Design the right-hand side cover of a spraying drone's electronics bay. It closes the gap behind the nose shell, holds the nose's rear edge and carries one side of a belly plate.

Datum: x from the centre plane, y back from the nose's rear edge, z up from the lower deck's underside (mm).
- Upper deck: top face at z 101, M4 nut at x 172, y 60.
- Lower deck: M4 nut at x 121, y 50.
- Belly plate: top face at z -63.5, screws at y 18 and 84, both at x 120. With its radar it weighs about 0.3 kg, shared with the left side.
- Nose: 2.5 mm wall, with screws entering square to its skin at (183.5, -21, 80.5) and (131, -41.5, -42.5). Both skins face 52° outward from straight ahead; the lower also faces 46° down.
- Hood above: lower edge at z 111.5.
- Frame beams begin at y 105.
- Electronics on the deck need free access from the middle.
- Sheds spray and dust; 100 a year.

Six screws come in from four directions, and at 100 a year no mould with slides would pay. I print it in PA12 powder, which needs no draft or supports, and dye it black.

The skin is 1.5 mm thick. It starts 0.5 mm behind the nose, ends 0.5 mm under the hood and stops at y 101, short of the beams. It is open toward the nose and the middle, and the roof is cut back to x 155 to leave the deck's electronics free.

Two tabs reach forward inside the nose and back up its skin at the screws. Their 3.4 mm pilot holes take thread-forming screws.

A 14 mm post fills the 8.5 mm between the upper deck and the roof. Another runs from the floor up to the lower deck; its 10 mm bore lets the screw's head go up inside, so 10 mm of nylon is clamped instead of the whole post. Two 9 mm bosses take the belly plate.

The model, in build123d:

```python
"""Right cheek. x is as in the brief; the brief's y 0 lies at y = -600 here, and its z 0 at z = 689.5."""

import functools
import math
from collections import namedtuple
from build123d import *

Z = Vector(0, 0, 1)
SIDES = (1, -1)
PITCH = {3: 0.5, 4: 0.7, 5: 0.8, 6: 1, 8: 1.25, 10: 1}  # ISO metric threads; M10 is fine
CLEAR = {3: 3.4, 4: 4.5, 5: 5.5, 6: 6.6, 8: 9}  # ISO 273 clearance holes
PILOT = 3.4  # for 4.2 thread-forming screws in nylon
Bore = namedtuple("Bore", "at along d depth kind", defaults=["drill"])
ARM_Z = 740
BEAM_H = 96
DECK_T = 2.5
BELLY_Z, FLOOR_Z, ROOF_Z, TOP_Z = (ARM_Z + z for z in (-BEAM_H / 2 - DECK_T, -BEAM_H / 2, BEAM_H / 2, BEAM_H / 2 + DECK_T))  # the four faces of the decks
FRAME_X = 205
CHEEK_TOP_SCREW, CHEEK_LOW_SCREW = (172, -540), (121, -550)
SHELL, SHELL_R = 2.5, 6  # wall and edge radius of the covers
NOSE_Y, NOSE_BACK, SEAM_Z = -740, -600, 801  # the hood lifts off at the upper crease
NOSE_FACETS = [((0, NOSE_Y, 0), 0, 0), ((92, NOSE_Y, 800), 52, -2), ((198, NOSE_BACK, 735), 75, -20), ((0, NOSE_Y, 800), 0, 87),
               ((0, NOSE_Y, 672), 0, -38), ((87, NOSE_Y, 672), 52, -46), ((0, -700, 625), 0, -87), ((0, -560, 0), 180, 0)]
CHEEK_BACK, CHEEK_FLOOR, CHEEK_WALL = -499, 626, 1.5
CHEEK_FACETS = [((0, NOSE_BACK + 0.5, 0), 0, 0), ((205, NOSE_BACK, 760), 45, -3), ((250, 0, 0), 90, 0), ((250, 0, 780), 90, 27), ((0, 0, SEAM_Z - 0.5), 0, 90), ((250, 0, 697), 90, -35),
                ((230, 0, 668), 90, -66), ((160, NOSE_BACK, 650), 45, -40), ((0, 0, CHEEK_FLOOR), 0, -90), ((0, CHEEK_BACK, 0), 180, 0)]
NOSE_SCREWS = [(1, 150, -30), (5, 105, -36)]  # facet, distance along it and height on it
CHEEK_X = 112
BELLY_SCREWS = [(120, -582), (120, -516)]


def sin(degrees):
    return math.sin(math.radians(degrees))


def cos(degrees):
    return math.cos(math.radians(degrees))


def polar(r, degrees, z=0):
    return Vector(r * cos(degrees), r * sin(degrees), z)


def rod(at, along, d, length):
    return Solid.make_cylinder(d / 2, length, Plane(Vector(at), z_dir=along))


def block(x, y, z):
    """A box between two values on each axis."""
    return Solid.make_box(*(max(v) - min(v) for v in (x, y, z)), Plane((min(x), min(y), min(z))))


def outline(points, radius=0):
    """A closed sketch through (x, y) or (x, y, corner radius)."""
    turn = sum(a[0] * b[1] - b[0] * a[1] for a, b in zip(points, [*points[1:], points[0]]))
    face = Face(Wire.make_polygon([p[:2] for p in (points if turn > 0 else points[::-1])]))
    for p in points:
        if r := p[2] if len(p) > 2 else radius:
            face = face.fillet_2d(r, [face.vertices().sort_by_distance((*p[:2], 0))[0]])
    return face


def cut_holes(holes):
    """Cuts holes in the piece being built; under a blind thread the tap drill runs on for three pitches."""
    cutters = [rod(h.at, h.along, h.d, h.depth) for h in holes]
    cutters += [rod(h.at, h.along, h.d - PITCH[h.d], h.depth + 3 * PITCH[h.d]) for h in holes if h.kind == "blind"]
    if cutters:
        add(cutters, mode=Mode.SUBTRACT)


def facing(heading, tilt):
    return Vector(sin(heading) * cos(tilt), -cos(heading) * cos(tilt), sin(tilt))


def faceted(facets, radius, inset=0, ends=(1,)):
    """A convex body with rounded edges, inside facets (point, heading from the nose, tilt upward), mirrored across x = 0; inset gives the room in a shell."""
    core = block((-1000, 1000), (-1000, 1000), (0, 1200))
    for (x, y, z), heading, tilt in facets:
        for sx in SIDES if heading % 180 else (1,):
            for sy in ends if heading != 90 and abs(tilt) != 90 else (1,):
                normal = Vector(sx * sin(heading) * cos(tilt), -sy * cos(heading) * cos(tilt), sin(tilt))
                core = core.split(Plane(Vector(sx * x, sy * y, z) - normal * radius, z_dir=normal), Keep.BOTTOM)
    return core.solid().offset_3d(None, radius - inset, kind=Kind.ARC)


@functools.cache
def nose_body(inset=0):
    return faceted(NOSE_FACETS, SHELL_R, inset)


def nose_holes(side):
    """The screws that hold the nose to one cheek, square to their facets."""
    for facet, along, up in NOSE_SCREWS:
        point, heading, tilt = NOSE_FACETS[facet]
        at = Plane(point, x_dir=polar(1, heading), z_dir=facing(heading, tilt)).from_local_coords((along, up))
        yield Bore(Vector(side * at.X, at.Y, at.Z), -facing(side * heading, tilt), CLEAR[4], SHELL + 0.5)


@functools.cache
def make_right_cheek():
    """One side of the black shell behind the nose."""
    back = polar(1, NOSE_FACETS[1][1])
    with BuildPart() as tabs:  # behind the nose's screws
        for hole in nose_holes(1):
            add(rod(hole.at, hole.along, 10, 16))
            with BuildSketch(Plane(hole.at, x_dir=back, z_dir=hole.along)):
                Rectangle((NOSE_BACK + 4 - hole.at.Y) / back.Y, 12, align=(Align.MIN, Align.CENTER))
            extrude(amount=10)
        add(nose_body(SHELL + 0.05), mode=Mode.INTERSECT)
    with BuildPart() as cheek:
        add(faceted(CHEEK_FACETS, SHELL_R))
        add(faceted(CHEEK_FACETS, SHELL_R, CHEEK_WALL), mode=Mode.SUBTRACT)
        split(bisect_by=Plane.YZ.offset(CHEEK_X))
        with BuildSketch(Plane.XZ.offset(-NOSE_BACK + 1)):  # open toward the nose
            add(outline([(-1, 640), (115, 640), (155, 680), (176, 735), (176, 810), (-1, 810)]))
        extrude(amount=-8, mode=Mode.SUBTRACT)
        add([block((-1, 155), (NOSE_BACK, CHEEK_BACK + 1), (ROOF_Z, 810)), block((-1, FRAME_X + 8), (CHEEK_BACK - 8, CHEEK_BACK + 1), (BELLY_Z - 3, TOP_Z + 0.5))], mode=Mode.SUBTRACT)
        add(tabs.part)
        add([rod((*CHEEK_TOP_SCREW, TOP_Z), Z, 14, SEAM_Z - 0.5 - TOP_Z), rod((*CHEEK_LOW_SCREW, CHEEK_FLOOR), Z, 14, BELLY_Z - CHEEK_FLOOR), *(rod((*at, CHEEK_FLOOR), Z, 9, 14) for at in BELLY_SCREWS)])
        cut_holes([Bore((*CHEEK_TOP_SCREW, SEAM_Z), -Z, CLEAR[4], 12), Bore((*CHEEK_LOW_SCREW, BELLY_Z), -Z, CLEAR[4], 12), Bore((*CHEEK_LOW_SCREW, BELLY_Z - 10), -Z, 10, 60),
                   *(Bore((*at, CHEEK_FLOOR), Z, PILOT, 14) for at in BELLY_SCREWS), *(h._replace(d=PILOT, depth=20) for h in nose_holes(1))])
    return cheek.part


result = make_right_cheek()
```
